A rubber diaphragm seals the opening round each cutting motor. Its flat flange has to be pressed onto the plastic deck so evenly that hose water can't pass. Design what presses it.

All radii are from the motor's axis. The flange reaches from 38 to 50 mm and is 2.5 mm thick; just inside it the rubber turns upward. Through the flange stand six collars of the deck at 45 mm radius, 60° apart and 2 mm high, each cored for a 2.9 mm screw. Squeezed to their height, the rubber pushes back with about 2.4 kN in all. Posts nearby leave a radius of 55 mm. At the lowest cut the bosses that slide on them come down to the collars' tops, and from there up leave only 52 mm.

It sits inside the housing, where some damp gets in. 200,000 a year, two in each mower.

Between two screws the ring spans 45 mm, and there it must not bow so far that the rubber relaxes. The squeeze is only 0.5 mm.

The rubber's 2.4 kN, spread round the screw circle, is 8.5 N per mm. On a steel ring 11.5 mm wide and 1.52 mm thick that gives a bow of about 0.13 mm, so most of the squeeze remains. In 1 mm sheet it would be 0.45 mm, and the seal would be nearly slack halfway between screws.

A flat ring needs no more than one blow of a press, so it is blanked from galvanised strip. The inner radius of 39.5 mm stays clear of the rubber that turns up. The outer one, 51 mm, covers the flange's whole edge. Six 3.3 mm holes take the screws, and the ring stops on the collars, which set the squeeze.

The part in build123d (millimetres):

```python
"""Clamp ring."""

from functools import cache
from build123d import *

CLEAR = {4.2: 4.6, 4: 4.5, 3.5: 3.9, 3: 3.4, 2.9: 3.3, 2.2: 2.5}
RING_SCREW_R = 45
STANDING = Align.CENTER, Align.CENTER, Align.MIN
RING_THICK = 1.52
RING_RADII = (39.5, 51)


@cache
def make_clamp_ring():
    with BuildPart() as ring:
        Cylinder(RING_RADII[1], RING_THICK, align=STANDING)
        Hole(RING_RADII[0])
        with PolarLocations(RING_SCREW_R, 6, 30):
            Hole(CLEAR[2.9] / 2)
    return ring.part


result = make_clamp_ring()
```
